- Carries the rollers and the sprung idler inside the right-hand rubber track of a load carrier.
- Datum: y forward from the sprocket's axis, z from the ground, x from the track's middle.
- Hull: two end plates with faces at x -65, centred at y 330 and 840, z 112. Each has M12 threads on 88 x 48 and a 10 mm dowel 20 ahead of and 26 below its centre.
- The sprocket shaft's outer bearing sits on a plate that is welded on at the hull side and reaches forward to y 210.
- Four roller axles, 119.6 long, at y 200, 460, 720 and 980, z 88, on M12 bolts from both ends.
- Idler fork, 118 wide, on 24 mm bushes at y 1175 and 1025, z 162. It travels 40 back and 30 forward. The idler, 24 wide and 209 across, turns on the front pair.
- A tensioning screw's end and nut at y 793 to 835, z 162, need a ratchet and a spanner from outside.
- A slide for the upper run is screwed on from below at y 530, 590 and 650.
- Track horns reach z 56; the upper run is at z 266.
- Loads: 3.4 kN up, 9.8 kN rearward from the idler. Mud.

An upturned channel holds each axle at both ends and lets mud fall out. It is 5 mm S235, laser-cut and bent twice, 130 mm wide so that the axles fit between the cheeks, and 1,100 mm long. Its lower edge is at 68 mm, 12 above the horns.

The fork's slots are 94 mm long for 24 mm bushes, so their ends stop the travel at exactly 70 mm. The web is cut out 40 mm wide at the front, where the idler rises through it.

The inner cheek has 14 mm bolt holes, a close hole for the rear dowel and a slot for the front one, so that the spacing of the end plates can vary. The outer cheek has 28 mm holes, through which the M12 flange bolts and their socket pass, and an 85 x 71 mm window for ratchet and spanner.

The model, in FreeCAD:

```python
"""Right beam. x from the track's middle, z up from the ground; y starts 170 behind the sprocket's axis, so take 170 off for the brief's y."""

import math
import FreeCAD as App
import Part
from FreeCAD import Vector

SIDES = (-1, 1)
MEDIUM = 5
CLEAR = {3: 3.4, 4: 4.5, 5: 5.5, 6: 6.6, 8: 9, 10: 11, 12: 13.5}  # ISO 273 medium
DECK_L = 1500
MEMBER_YS = (500, 1010)
PITCH = 48
LINKS = 64
LUG_TOP = 28
BELT_IN = 10
TEETH, SPROCKET_Y, AXIS_Z = 15, 170, 162
PITCH_R = TEETH * PITCH / math.tau
ROOT_R = PITCH_R - BELT_IN
BEAM_W, BEAM_ZS, BEAM_YS, BEAM_BEND_R = 130, (68, 206), (300, 1400), 6
BEAM_NOSE = (1210, 128)  # the lower edge rises from this y to this z at the front
END_PLATE_Z = 112
BEAM_BOLTS = (88, 48)
ACCESS_D = 28
DOWEL = (10, 24)
DOWEL_AT = (20, -26)
DOWEL_PLAY = 0.2
DOWEL_SLOT = 14
ROLLER_D = 100
ROLLER_YS = [370 + 260 * k for k in range(4)]
ROLLER_Z = LUG_TOP + BELT_IN + ROLLER_D / 2
IDLER_RIM_W = 24
GUIDE_BACK = 150
BUSH_D = 24
SLOT_W = 24.5
TENSION = (-40, 30)  # 80 of slack to fit a track, 60 of take-up for wear
RATCHET_YS, RATCHET_ZS = (915, 1000), (112, 183)  # window in the outer cheek, for a ratchet on the screw's end and a spanner on its nut
SLIDE_Y = 760
SLIDE_SCREWS = 60


def grid(dx, dy):
    return [(a * dx / 2, b * dy / 2) for a in SIDES for b in SIDES]


def cord_line(idler_y):
    """The track's cord round sprocket, outer rollers and idler, from the top of the sprocket rearward: (centre, radius, outward angle, length, curved)."""
    wheels = [(Vector(SPROCKET_Y, AXIS_Z, 0), PITCH_R), *((Vector(y, ROLLER_Z, 0), ROLLER_D / 2 + BELT_IN) for y in (ROLLER_YS[0], ROLLER_YS[-1])), (Vector(idler_y, AXIS_Z, 0), PITCH_R)]
    pairs = list(zip(wheels, wheels[1:] + wheels[:1]))
    ways = [math.atan2(b.y - a.y, b.x - a.x) - math.acos((r - s) / (b - a).Length) for (a, r), (b, s) in pairs]
    runs = []
    for k, ((a, r), (b, s)) in enumerate(pairs):
        runs.append((a, r, ways[k - 1], r * ((ways[k] - ways[k - 1]) % math.tau), True))
        runs.append((a, r, ways[k], math.sqrt((b - a).Length ** 2 - (r - s) ** 2), False))
    return runs


IDLER_Y = DECK_L - SPROCKET_Y
for _ in range(4):  # the idler stands where the track is taut
    IDLER_Y += (LINKS * PITCH - sum(run[3] for run in cord_line(IDLER_Y))) / 2


def channel(width, height, t, radius):
    """Section of a bent U that stands on its web."""
    outer = radius + t
    x = width / 2
    c = x - outer
    up = Vector(0, 0, 1)
    return Part.Face(Part.Wire([
        Part.makeLine(Vector(-c, 0, 0), Vector(c, 0, 0)),
        Part.makeCircle(outer, Vector(c, outer, 0), up, 270, 360),
        Part.makeLine(Vector(x, outer, 0), Vector(x, height, 0)),
        Part.makeLine(Vector(x, height, 0), Vector(x - t, height, 0)),
        Part.makeLine(Vector(x - t, height, 0), Vector(x - t, outer, 0)),
        Part.makeCircle(radius, Vector(c, outer, 0), up, 270, 360),
        Part.makeLine(Vector(c, t, 0), Vector(-c, t, 0)),
        Part.makeCircle(radius, Vector(-c, outer, 0), up, 180, 270),
        Part.makeLine(Vector(t - x, outer, 0), Vector(t - x, height, 0)),
        Part.makeLine(Vector(t - x, height, 0), Vector(-x, height, 0)),
        Part.makeLine(Vector(-x, height, 0), Vector(-x, outer, 0)),
        Part.makeCircle(outer, Vector(-c, outer, 0), up, 180, 270),
    ]))


def cross_hole(radius, x, y, z, length):
    """Round cutter along +x."""
    return Part.makeCylinder(radius, length, Vector(x, y, z), Vector(1, 0, 0))


def cross_slot(overall, width, x, y, z, length):
    """Slot cutter along +x, its long way along y."""
    a, r = (overall - width) / 2, width / 2
    outline = [
        Part.LineSegment(Vector(x, y - a, z - r), Vector(x, y + a, z - r)),
        Part.Arc(Vector(x, y + a, z - r), Vector(x, y + a + r, z), Vector(x, y + a, z + r)),
        Part.LineSegment(Vector(x, y + a, z + r), Vector(x, y - a, z + r)),
        Part.Arc(Vector(x, y - a, z + r), Vector(x, y - a - r, z), Vector(x, y - a, z - r)),
    ]
    return Part.Face(Part.Wire([c.toShape() for c in outline])).extrude(Vector(length, 0, 0))


DOWELS = [(y + DOWEL_AT[0], END_PLATE_Z + DOWEL_AT[1]) for y in MEMBER_YS]


def make_right_beam():
    """An upturned channel; its outer cheek (+x) has the ways in for the tools."""
    bolts = [(y + a, END_PLATE_Z + b) for y in MEMBER_YS for a, b in grid(*BEAM_BOLTS)]
    section = channel(BEAM_W, BEAM_ZS[1] - BEAM_ZS[0], MEDIUM, BEAM_BEND_R)
    section.Placement = App.Placement(Vector(0, BEAM_YS[0], BEAM_ZS[1]), App.Rotation(Vector(1, 0, 0), -90))
    beam = section.extrude(Vector(0, BEAM_YS[1] - BEAM_YS[0], 0))

    # through both cheeks
    nose = [(BEAM_NOSE[0], BEAM_ZS[0]), (BEAM_YS[1], BEAM_ZS[0]), (BEAM_YS[1], BEAM_NOSE[1])]
    outline = Part.makePolygon([Vector(-BEAM_W, y, z) for y, z in nose + nose[:1]])
    cutters = [Part.Face(outline).extrude(Vector(2 * BEAM_W, 0, 0))]
    cutters += [cross_hole(CLEAR[12] / 2, -BEAM_W, y, ROLLER_Z, 2 * BEAM_W) for y in ROLLER_YS]
    for back in (0, GUIDE_BACK):
        cutters.append(cross_slot(TENSION[1] - TENSION[0] + BUSH_D, SLOT_W, -BEAM_W, IDLER_Y - back + sum(TENSION) / 2, AXIS_Z, 2 * BEAM_W))
    beam = beam.cut(cutters)

    # inner cheek
    cutters = [cross_hole(7, -BEAM_W, y, z, BEAM_W) for y, z in bolts]
    cutters.append(cross_hole((DOWEL[0] + DOWEL_PLAY) / 2, -BEAM_W, *DOWELS[0], BEAM_W))
    cutters.append(cross_slot(DOWEL_SLOT, DOWEL[0] + DOWEL_PLAY, -BEAM_W, *DOWELS[1], BEAM_W))
    beam = beam.cut(cutters)

    # outer cheek
    beam = beam.cut([cross_hole(ACCESS_D / 2, 0, y, z, BEAM_W) for y, z in bolts])
    window = Part.makeBox(BEAM_W, RATCHET_YS[1] - RATCHET_YS[0], RATCHET_ZS[1] - RATCHET_ZS[0], Vector(0, RATCHET_YS[0], RATCHET_ZS[0]))
    window = window.makeFillet(10, [e for e in window.Edges if e.BoundBox.XLength > BEAM_W / 2])
    beam = beam.cut(window)

    # web
    web_z = BEAM_ZS[1] - MEDIUM
    opening_w = IDLER_RIM_W + 16
    opening = Part.makeBox(opening_w, 3 * ROOT_R, MEDIUM, Vector(-opening_w / 2, IDLER_Y + TENSION[0] - ROOT_R, web_z))
    opening = opening.makeFillet(8, [e for e in opening.Edges if e.BoundBox.ZLength > MEDIUM / 2])  # the idler rises through here
    screws = [Part.makeCylinder(3.5, MEDIUM, Vector(0, SLIDE_Y + k * SLIDE_SCREWS, web_z)) for k in (-1, 0, 1)]
    return beam.cut([opening] + screws).removeSplitter()


result = make_right_beam()
Part.show(result)
```
